- Two guard rings, one above the other, surround a pair of propellers. At the end away from the arm they need a tie. Each tie is two halves that meet midway; this part is one half.
- Datum: the rotor axis and the mid-plane between the rings; angles from the tie's middle.
- The ring's flat underside lies 47 mm from the mid-plane. The ring covers radii 455 to 480 mm, and its lower edges have 4 mm radii.
- Ring threads: two M5 at radius 465.5 mm, ±7°. Their heads are 10 mm across and 1 mm proud.
- Blades sweep to radius 440 mm, 80 mm from the mid-plane.
- Load: a 200 N push on one ring, away from the other.
- Rain, sun and steady vibration.
- Needed: 800 a year, ideally from one tool.

Both halves can be the same piece turned over, so one tool makes all 800. That suits moulding in glass-filled nylon, which is light and stands vibration; paint covers it against the sun.

The half is a hollow arc of ±9°, cored from the mid-plane. Its walls are 2.5 mm thick with 1° of draft, and the seat under the ring is 3.5 mm. At the mid-plane it covers radii 455 to 476 mm, so at the seat it ends just short of the ring's rounded outer edge. Two 1 mm recesses take the thread heads.

At the mid-plane an ear, 56 mm wide and 3.5 mm thick, reaches 18 mm inward. Two M5 bolts join it to the other half. The 200 N acts 9 mm from the wall: 1,800 / 114 mm³ = 16 MPa, low for this nylon, and a rib stiffens the ear. It reaches inside the blades' radius but stays over 60 mm from their plane.

Scoops of 40 mm radius open both ends, so a key reaches the ring's screws. They also let rain in. The seat's inner face lies 43.5 mm from the mid-plane, so in the lower half the scoops alone would leave water standing 3.5 mm deep round the screws. A notch 6 mm wide in each end wall, down to the seat, lets it out.

CAD program (build123d, mm):

```python
"""Ring web. One half of the web, cored from the split; the halves are bolted together by their ears."""

from math import cos, radians, sin
from build123d import *

SIDES = (1, -1)
FAR = 800  # length of a cut that goes right through
DRAFT, RIB_DRAFT = 1, 0.6  # of moulded walls; of ribs, bosses and cores
CLEARANCE = {3: 3.4, 4: 4.5, 5: 5.5, 6: 6.6, 8: 9}  # ISO 273 medium
ROTOR_Z = 80
RING_D, RING_WIDTH, RING_HEIGHT = 960, 25, 66
RING_R = (RING_D - RING_WIDTH) / 2
RING_FOOT_Z = ROTOR_Z - RING_HEIGHT / 2
SPLIT = 0.5  # the room's corners above this height are rounded; the half itself starts at 0
BLOCK_TOP = 54
BLOCK_SCOOP_R = 40
BLOCK_WALL = 2.5
BLOCK_RIB = 1.5
BLOCK_GRIP = 3.5
BLOCK_INSIDE_R = BLOCK_WALL / 2  # inside corners
RING_SCREW_GRIP = 3.5
WEB_WIDTH, WEB_ANGLE = 21, 9
WEB_SCREW_ANGLE, WEB_EAR, WEB_EAR_PITCH = 7, (18, 56), 36
WEB_DRAIN = 6  # width of the notch in each end wall
SHEET_CORNER_R = 5
RIVET_NUTS = {5: (7, 10, 1, 5.5), 8: (11, 16, 1.5, 8)}  # hole, head, head height, thread length
UP = (Align.CENTER, Align.CENTER, Align.MIN)


def outline(corners, mirrored=False):
    """A face through corners (u, v, radius); mirrored adds their images across u = 0."""
    corners = [(*c, 0)[:3] for c in corners]
    corners += [(-u, v, r) for u, v, r in corners[::-1] if u and mirrored]
    if sum(a[0] * b[1] - a[1] * b[0] for a, b in zip(corners, corners[1:] + corners[:1])) < 0:
        corners.reverse()
    with BuildSketch(mode=Mode.PRIVATE) as shape:
        Polygon(*(c[:2] for c in corners), align=None)
        for u, v, r in corners:
            if r:
                fillet(shape.vertices().sort_by_distance((u, v, 0))[0], r)
    return shape.face()


def drafted(face, start, end, draft=DRAFT):
    """A prism that narrows on its way from one height to another."""
    return Solid.extrude_taper(Pos(0, 0, start) * (face if end > start else -face), (0, 0, end - start), draft)


def grid(pitch_x, pitch_y, count_x=2, count_y=2, at=(0, 0)):
    return [(at[0] + pitch_x * (i - (count_x - 1) / 2), at[1] + pitch_y * (j - (count_y - 1) / 2)) for i in range(count_x) for j in range(count_y)]


def polar(radius, angle):
    return radius * cos(radians(angle)), radius * sin(radians(angle))


def holes(d, points, low=-FAR, high=FAR, plane=Plane.XY):
    with Locations(*(plane.location * Pos(u, v, low) for u, v in points)):
        Cylinder(d / 2, high - low, align=UP, mode=Mode.SUBTRACT)


def creases(body, above):
    """The edges over a height at which two faces meet at an angle."""
    sides = {}
    for face in body.faces():
        for edge in face.edges():
            sides.setdefault(edge, []).append(face.normal_at(edge @ 0.5))
    return [edge for edge, normals in sides.items() if (edge @ 0.5).Z > above and normals[0].get_angle(normals[-1]) > 20]


CENTRE = [(0, 0)]
RING_INSIDE_R = RING_D / 2 - RING_WIDTH
WEB_SCREWS = [polar(RING_INSIDE_R + WEB_WIDTH / 2, side * WEB_SCREW_ANGLE) for side in SIDES]
WEB_EAR_SCREWS = grid(0, WEB_EAR_PITCH, 1, 2, (RING_INSIDE_R - WEB_EAR[0] / 2, 0))


def scoop_ends(angle):
    for side in SIDES:
        holes(2 * BLOCK_SCOOP_R, CENTRE, RING_R - 2 * RING_WIDTH, RING_R + 2 * RING_WIDTH, Plane((0, 0, 0), z_dir=polar(1, side * angle)))


def ring_web_body(depth=0):
    with BuildSketch(mode=Mode.PRIVATE) as plan:
        Circle(RING_INSIDE_R + WEB_WIDTH)
        Circle(RING_INSIDE_R, mode=Mode.SUBTRACT)
        add(outline([(0, 0), *(polar(FAR, 180 + side * WEB_ANGLE) for side in SIDES)]), mode=Mode.INTERSECT)
        if depth:
            offset(amount=-depth)
    return drafted(Rot(0, 0, 180) * plan.face(), 0, RING_FOOT_Z - (RING_SCREW_GRIP if depth else 0))


def ring_web_outside():
    reach, width = WEB_EAR
    with BuildPart(mode=Mode.PRIVATE) as outside:
        add(ring_web_body())
        add(drafted(oblong(RING_INSIDE_R - reach, RING_INSIDE_R + WEB_WIDTH / 2, -width / 2, width / 2), 0, BLOCK_GRIP))
        fillet(outside.edges().sort_by_distance((RING_INSIDE_R, 0, BLOCK_GRIP))[0], BLOCK_INSIDE_R)
        add(drafted(oblong(RING_INSIDE_R - reach + 2, RING_INSIDE_R + BLOCK_WALL, -BLOCK_RIB / 2, BLOCK_RIB / 2, 0.5), 0, 3 * BLOCK_GRIP, RIB_DRAFT))
        holes(RIVET_NUTS[5][1] + 0.6, WEB_SCREWS, RING_FOOT_Z - RIVET_NUTS[5][2])
    return outside.part


def oblong(x0, x1, y0, y1, radius=SHEET_CORNER_R):
    return outline([(x0, y0, radius), (x1, y0, radius), (x1, y1, radius), (x0, y1, radius)])


def window(at, width, length, radius=SHEET_CORNER_R):
    return oblong(at[0] - width / 2, at[0] + width / 2, at[1] - length / 2, at[1] + length / 2, radius)


with BuildPart(mode=Mode.PRIVATE) as room:
    add(ring_web_body(BLOCK_WALL))
    add([drafted(window((RING_R, y), 2 * RING_WIDTH, BLOCK_RIB, 0.5), 0, BLOCK_TOP, -RIB_DRAFT) for _, y in WEB_EAR_SCREWS], mode=Mode.SUBTRACT)
    fillet(creases(room.part, SPLIT), BLOCK_INSIDE_R)
with BuildPart() as web:
    add(ring_web_outside())
    add(room.part, mode=Mode.SUBTRACT)
    scoop_ends(WEB_ANGLE)
    # Rain runs out of the lower half through a notch from each scoop down to the seat
    drain = drafted(window((RING_INSIDE_R + WEB_WIDTH / 2, 0), WEB_DRAIN, 4 * BLOCK_WALL, 0), BLOCK_SCOOP_R - BLOCK_WALL, RING_FOOT_Z - RING_SCREW_GRIP, RIB_DRAFT)
    add([Rot(0, 0, side * WEB_ANGLE) * drain for side in SIDES], mode=Mode.SUBTRACT)
    holes(CLEARANCE[5], WEB_SCREWS + WEB_EAR_SCREWS)

result = web.part
```
